Branch breakers in our panel board clip onto two upright 35 mm DIN rails, one on each side of a live copper bus. Design the bracket, two to a rail, for both sides.

Measure outward from the cabinet's centre line, and forward from the face of your cross bar. The cross bar is 40 wide, ends at 109, and has two M5 studs at 99, 20 apart. The rail's back must lie 51 forward. It has a 5.5 mm hole on its axis, at 68 out and level with the middle between the two studs.

The breakers lie across the rail and are 85 to 95 high, while the bus is fixed. The rail must therefore set anywhere from 65.5 to 70.5.

Live copper reaches out to 36; keep at least 8 mm of air. Twenty breakers weigh 50 N, so 12.5 N a bracket, and fitters push them sideways by hand onto the bus. Indoors; 4,000 a year.

The rail's axis lies 31 inboard of the studs and its back 51 in front of the bar, so the bracket is a Z: foot on the studs, leg up, top reaching inward. It is 2 mm S235, laser cut, bent and powder coated, and 40 wide like the cross bar.

Two slots in the foot let it slide 2.5 each way under its nuts. That covers breakers from 85 to 95 high, whose half-height varies by 2.5 each way. At the inner setting the top ends 51.5 from the centre line, 15.5 from live copper.

A hand pushing a breaker sideways bends the leg about its thin direction. Flanges 11 deep on both edges make the leg over 30 times as stiff as flat sheet along most of its height. Foot and top have flanges of 8 and 10.

One 5 mm hole takes a press-in M5 stud for the rail. It is symmetrical, so it suits both sides.

CAD program (OpenSCAD, mm):

```openscad
// Rail bracket. A Z with flanges along foot, leg and top. The origin lies between the foot's slots, and the top points to -x.

$fn = 96;
eps = 0.01;

RELIEF = 1.5;  // notch beside a flange
LEDGE_H = 118;
UPRIGHT_X = 99;
UPRIGHT_H = 12.5;
DECK_THICK = 2;
DECK_H = UPRIGHT_H + DECK_THICK;
DECK_WIDTH = 218;
CROSS_WIDTH = 40;
BRACKET_STUD_PITCH = 20;
MCB_SHOULDER = 44;
SHOULDER_PLAY = 1;
BRACKET_LEG_X = 86.5;
BRACKET_TIP_X = 54;
BRACKET_SHIFT = 2.5;  // each way, in slots under the nuts: sets a rail for breakers 85 to 95 high
BRACKET_THICK = 2;  // bears a hand that pushes a breaker onto the bus
BRACKET_BEND = 1.6;
BRACKET_FOOT_FLANGE = 8;
BRACKET_LEG_FLANGE = 11;
BRACKET_TOP_FLANGE = 10;
FLANGE_CORNER = 3;
RAIL_DEPTH = 7.5;
RAIL_X = 68;
RAIL_H = LEDGE_H - SHOULDER_PLAY - MCB_SHOULDER - RAIL_DEPTH;
BRACKET_HEIGHT = RAIL_H - DECK_H;
CLEAR_5 = 5.5;
CLINCH_STUD_D = 5;

thick = BRACKET_THICK;
radius = BRACKET_BEND;
toe = DECK_WIDTH / 2 - UPRIGHT_X;
leg = BRACKET_LEG_X - thick - UPRIGHT_X;
tip = BRACKET_TIP_X - UPRIGHT_X;
side = CROSS_WIDTH / 2;
under = BRACKET_HEIGHT - thick;
fold = thick + radius;
foot_from = leg + fold + RELIEF;
top_to = leg - radius - RELIEF;
leg_from = BRACKET_FOOT_FLANGE + RELIEF;
leg_to = BRACKET_HEIGHT - fold - RELIEF;

// Points of a quarter bend, from angle a to angle b.
function arc(centre, r, a, b, steps = $fn / 4) =
    [for (i = [0 : steps]) let (t = a + (b - a) * i / steps) centre + r * [cos(t), sin(t)]];

// Section of the bent strip: x along the foot, y up.
module bent() {
    upper = [leg - radius, under - radius];
    lower = [leg + fold, fold];
    polygon(concat(
        [[tip, under]],
        arc(upper, radius, 90, 0),
        arc(lower, fold, 180, 270),
        [[toe, 0], [toe, thick]],
        arc(lower, radius, 270, 180),
        arc(upper, fold, 0, 90),
        [[tip, BRACKET_HEIGHT]]
    ));
}

// A square flange with its bend, along x. The origin is the middle of its outside corner;
// +y points toward the sheet that carries it, and the flange stands up along z.
module flange(length, height) {
    centre = [fold, fold];
    intersection() {
        rotate([90, 0, 90])
            linear_extrude(length + 2 * eps, center = true)
                polygon(concat(
                    [[0, height + eps]],
                    arc(centre, fold, 180, 270),
                    [[fold + eps, 0], [fold + eps, thick]],
                    arc(centre, radius, 270, 180),
                    [[thick, height + eps]]
                ));
        translate([0, fold + 2 * eps, 0])
            rotate([90, 0, 0])
                linear_extrude(fold + 3 * eps)
                    hull() {
                        translate([-length / 2, -eps])
                            square([length, fold + eps]);
                        for (x = [-1, 1])
                            translate([x * (length / 2 - FLANGE_CORNER), height - FLANGE_CORNER])
                                circle(FLANGE_CORNER);
                    }
    }
}

module slot(pitch, d) {
    hull()
        for (x = [-pitch / 2, pitch / 2])
            translate([x, 0])
                circle(d = d);
}

difference() {
    union() {
        rotate([90, 0, 0])
            linear_extrude(2 * (side - fold), center = true)
                bent();
        for (m = [0, 1])
            mirror([0, m, 0]) {
                translate([(foot_from + toe) / 2, -side, 0])
                    flange(toe - foot_from, BRACKET_FOOT_FLANGE);
                translate([leg, -side, (leg_from + leg_to) / 2])
                    rotate([0, 90, 0])
                        flange(leg_to - leg_from, BRACKET_LEG_FLANGE);
                translate([(tip + top_to) / 2, -side, BRACKET_HEIGHT])
                    rotate([0, 180, 0])
                        flange(top_to - tip, BRACKET_TOP_FLANGE);
            }
    }
    for (y = [-1, 1] * BRACKET_STUD_PITCH / 2)
        translate([0, y, -eps])
            linear_extrude(thick + 2 * eps)
                slot(2 * BRACKET_SHIFT, CLEAR_5);
    translate([RAIL_X - UPRIGHT_X, 0, under - eps])
        cylinder(d = CLINCH_STUD_D, h = thick + 2 * eps);
}
```
